A classroom robot needs a top that glows and that a child can open by hand, with a pinch of 40 N or less, to reach the plugs inside; 1,000 are needed a year. Taking the centre of the seam below as datum, it continues a 73 mm square body with 5.1 mm bevels up to 16 mm, and carries a 49 mm square light board, 1.6 thick, with its lit face up at 10 mm and screw holes on a 42 mm square. The shell below has inner side faces at x ±34.7, each with a catch groove 20.8 long and 0.55 deep that starts 2.4 below the seam between stops 33.4 apart, and leaves room for locating features at y ±26.5 down to 4.2 below the seam; the lid also traps a sliding face at the front and must hold when the 2.4 N robot is lifted by it.

Opening by hand and staying shut pull against each other, so the catches hold the lid and separate tabs locate it sideways. Each side has a catch 33 mm long and 1.4 thick with a 0.45 mm barb. A finger recess 1 mm deep lies outside it. A pinch there bends the wall inward and takes the barb along. Four rigid tabs, with 0.15 mm of play, keep the lid from shifting sideways.

The lid is PLA, printed top down without supports. Its 1.8 mm top is printed solid, because infill would show as a pattern in the glow.

Four 5 mm bosses hold the light board 4.2 mm below the top's inner face. Their screw holes are 5 mm deep and stop 1 mm under the outer surface. A sunk emblem ring, 31 mm across and 0.8 deep, also leaves 1 mm of material. A narrow web ties its core to the ring's surroundings, so the first layers hold together on the bed.

The model, in CadQuery:

```python
"""Lid, the way up it sits on the robot. The origin is on the floor under the robot's centre; the centre of the seam is at z = 68."""

import itertools
import math
import cadquery as cq

CUBE = 73
BEVEL = 5.1  # all twelve edges; each corner is a hexagonal facet
WALL = 1.8
UNDER = 11  # ground clearance
BOTTOM_H, MIDDLE_H = 24.4, 32.6
HALF = CUBE / 2
FLAT = HALF - BEVEL
INNER = HALF - WALL
LOW_SEAM = UNDER + BOTTOM_H
HIGH_SEAM = LOW_SEAM + MIDDLE_H
TOP = UNDER + CUBE
FIT, LEAD_IN = 0.2, 0.4  # play between printed pieces, and the chamfer at the mouth of a seat
EMBLEM_D, EMBLEM_CORE_D, EMBLEM_DEEP = 31, 27, 0.8
EMBLEM_WEB = 0.6  # ties the emblem's core to the lid's first layers
GRIP_L, GRIP_DEEP = 32.4, 1
GRIP_UP, GRIP_KNEE, GRIP_TOP_L = 6.3, 1.8, 26.8
CATCH_L, CATCH_T, CATCH_DROP, CATCH_ROOT, GRIP_BACK = 33, 1.4, 5.3, 1, 0.5  # behind the lid's recess the wall is the catch's spring
LID_BARB = 0.45
BARB_L = 20
BARB_AT = 2.4
BARB_PLAY = 0.1
BARB_LAND = 0.3
BARB_HOLD = 40  # the holding face leans this far from upright, so that a pull parts the shells
GUIDE_Y, GUIDE_L, GUIDE_T, GUIDE_DROP, GUIDE_PLAY = 26.5, 4, 2.4, 4, 0.15  # rigid tabs that locate the lid sideways
PILOT_D = 1.6
BOSS_D = 5
SHORT = 6
TIP_ROOM, PILOT_SINK = 0.6, 0.3
PCB_T = 1.6
RING_HOLES = 42
RING_TOP = TOP - 6
SIDES = (-1, 1)


def both_sides(points):
    """The whole outline from its right half."""
    return [*points, *[(-u, v) for u, v in reversed(points)]]


def upright(y, points, length):
    """A bar along y, centred at y, from its outline with x to the right and z up."""
    return cq.Workplane("XZ", origin=(0, y, 0)).polyline(points).close().extrude(length / 2, both=True)


def faceted_cube(inset):
    """The body's skin, or the room inside it."""
    centre = cq.Vector(0, 0, UNDER + HALF)
    size = CUBE - 2 * inset
    cube = cq.Workplane("XY", origin=centre.toTuple()).box(size, size, size)
    for way in itertools.product((-1, 0, 1), repeat=3):
        axes = sum(map(abs, way))
        if axes > 1:
            reach = (CUBE - BEVEL if axes == 2 else 3 * FLAT) / math.sqrt(axes) - inset
            normal = cq.Vector(*way).normalized()
            facet = cq.Plane(origin=centre + normal * reach, xDir=cq.Vector(way[1], -way[0], 0), normal=normal)
            cube = cube.cut(cq.Workplane(facet).rect(2 * CUBE, 2 * CUBE).extrude(CUBE))
    return cube


def add_catches(shell, seam, reach):
    """On the shell above a seam: a finger recess each side, and behind it the catch that hangs into the shell below, with a barb of that reach."""
    face, back, slope = INNER - FIT, INNER - FIT - CATCH_T, math.tan(math.radians(BARB_HOLD))
    tip, end = seam - BARB_AT - BARB_PLAY - reach / slope, seam - CATCH_DROP
    catch = [(INNER, seam), (INNER, seam + GRIP_UP + GRIP_BACK), (INNER - GRIP_BACK, seam + GRIP_UP), (INNER - GRIP_BACK, seam + CATCH_ROOT + INNER - GRIP_BACK - back),
             (back, seam + CATCH_ROOT), (back, end), (face - LEAD_IN, end), (face, end + LEAD_IN), (face, seam)]
    barb = [(face, end + LEAD_IN), (INNER + reach, tip - BARB_LAND), (INNER + reach, tip), (face, tip + (reach + FIT) / slope)]
    recess = both_sides([(GRIP_L / 2, seam - GRIP_DEEP), (GRIP_L / 2, seam + GRIP_KNEE), (GRIP_TOP_L / 2, seam + GRIP_UP)])
    for s in SIDES:
        mouth = cq.Wire.makePolygon([cq.Vector(s * HALF, y, z) for y, z in recess], close=True)
        grip = cq.Solid.extrudeLinear(mouth, [], cq.Vector(-s * GRIP_DEEP, 0, -GRIP_DEEP))
        shell = (
            shell.cut(cq.Workplane(obj=grip))
            .union(upright(0, [(s * x, z) for x, z in catch], CATCH_L))
            .union(upright(0, [(s * x, z) for x, z in barb], BARB_L))
        )
    return shell


face, back, end = INNER - GUIDE_PLAY, INNER - GUIDE_PLAY - GUIDE_T, HIGH_SEAM - GUIDE_DROP
guide = [(INNER, HIGH_SEAM), (INNER, HIGH_SEAM + GUIDE_DROP + INNER - back), (back, HIGH_SEAM + GUIDE_DROP), (back, end),
         (face - 2 * LEAD_IN, end), (face, end + 3 * LEAD_IN), (face, HIGH_SEAM)]

below = cq.Workplane("XY").box(2 * CUBE, 2 * CUBE, HIGH_SEAM, centered=(True, True, False))
lid = faceted_cube(0).cut(faceted_cube(WALL)).cut(below)
lid = add_catches(lid, HIGH_SEAM, LID_BARB)
for s, y in itertools.product(SIDES, (-GUIDE_Y, GUIDE_Y)):
    lid = lid.union(upright(y, [(s * x, z) for x, z in guide], GUIDE_L))

bosses = (
    cq.Workplane("XY", origin=(0, 0, RING_TOP))
    .rarray(RING_HOLES, RING_HOLES, 2, 2)
    .circle(BOSS_D / 2)
    .extrude(TOP - WALL - RING_TOP)
)
lid = lid.union(bosses)

# holes for thread-forming screws, from below
lid = (
    lid.copyWorkplane(cq.Workplane("YX", origin=(0, 0, RING_TOP)))
    .rarray(RING_HOLES, RING_HOLES, 2, 2)
    .cskHole(PILOT_D, PILOT_D + 2 * PILOT_SINK, 90, depth=SHORT - PCB_T + TIP_ROOM)
)

# the emblem's sunk ring
web = cq.Workplane("XY", origin=(0, 0, TOP)).box(EMBLEM_WEB, EMBLEM_D, 4 * EMBLEM_DEEP, centered=(True, False, True))
emblem = (
    cq.Workplane("XY", origin=(0, 0, TOP))
    .circle(EMBLEM_D / 2)
    .circle(EMBLEM_CORE_D / 2)
    .extrude(-EMBLEM_DEEP)
    .cut(web)
)

result = lid.cut(emblem)
```
